Seal the joint between a small cast cover and the flat, machined side of a robot's wrist.

- Joint outline, from the tilt axis: x = -48, 104 mm high, corner radii 36; to x = 100, 86 mm high, radii 33.
- The cover's rim is 2.5 mm wide and follows that outline.
- Two M6 screws at x = 32, y = ±32 pass through Ø12 posts of the cover, which end level with the rim.
- Inside, screw heads stand within 28 mm of the tilt axis, and an oil plug of Ø14 at x = 79.8. Both must stay clear.
- The joint closes to 0.8 mm.
- Coolant splash outside, traces of gear oil inside. The cover comes off for service.
- 1,500 a year.

Oil and coolant point to NBR. A flat gasket cut from 1 mm sheet with a steel-rule die is cheap at this number and easy to replace; closed to 0.8 mm it is squeezed by a fifth.

The band follows the joint's outline and is 6 mm wide. The rim needs only 2.5, but so narrow a strip would be floppy to lay and could slip out from under it. The spare width lies inward, where it ends well short of the screw heads and the plug.

The two posts also stand on the joint. If they had no rubber beneath them they would stop short of the face, and the screws would bend the cover. So a tab, 14 mm wide, reaches in from the band under each post, with a 6.6 mm hole for the screw. The tabs also hold the gasket in place while the cover goes on.

CAD program (build123d, mm):

```python
"""Far cover gasket."""

from collections import namedtuple
from build123d import *

Thread = namedtuple("Thread", "pitch clear head key")
METRIC = {3: Thread(0.5, 3.4, 5.5, 2.5), 4: Thread(0.7, 4.5, 7, 3), 5: Thread(0.8, 5.5, 8.5, 4), 6: Thread(1, 6.6, 10, 5),
          8: Thread(1.25, 9, 13, 6), 10: Thread(1.5, 11, 16, 8), 12: Thread(1.75, 13.5, 18, 10), 20: Thread(2.5, 22, 30, 17)}
GASKET_SHEET = 1
CHEEK_REAR = (-48, 52, 36)  # an end of a cheek and its cover: x, half height, corner radius
Cover = namedtuple("Cover", "front high edge")
FAR_COVER = Cover((100, 43, 33), 13.5, 4)
COVER_SCREWS = [(32, -32), (32, 32)]


def outline(points):
    """A closed sketch through (u, v) or (u, v, corner radius)."""
    with BuildSketch() as sketch:
        with BuildLine():
            Polyline(*[p[:2] for p in points], close=True)
        make_face()
        for u, v, radius in (p for p in points if len(p) == 3):
            fillet(sketch.vertices().sort_by_distance((u, v, 0))[0], radius)
    return sketch.sketch if sketch.face().normal_at().Z > 0 else Sketch([-sketch.face()])


def box(u0, u1, v0, v1, radius=0):
    return [(u, v, radius) if radius else (u, v) for u, v in ((u0, v0), (u1, v0), (u1, v1), (u0, v1))]


def cheek_outline(cover, inset=0):
    (x0, h0, r0), (x1, h1, r1) = CHEEK_REAR, cover.front
    return [(x0 + inset, inset - h0, r0 - inset), (x1 - inset, inset - h1, r1 - inset), (x1 - inset, h1 - inset, r1 - inset), (x0 + inset, h0 - inset, r0 - inset)]


size = FAR_COVER

with BuildPart() as gasket:
    with BuildSketch():
        add(outline(cheek_outline(size)))
        add(outline(cheek_outline(size, 6)), mode=Mode.SUBTRACT)
        for x, y in COVER_SCREWS:
            add(outline(box(x - 7, x + 7, y * 0.78, y * 1.36)))
        with Locations(*COVER_SCREWS):
            Circle(METRIC[6].clear / 2, mode=Mode.SUBTRACT)
    extrude(amount=GASKET_SHEET)

result = gasket.part
```
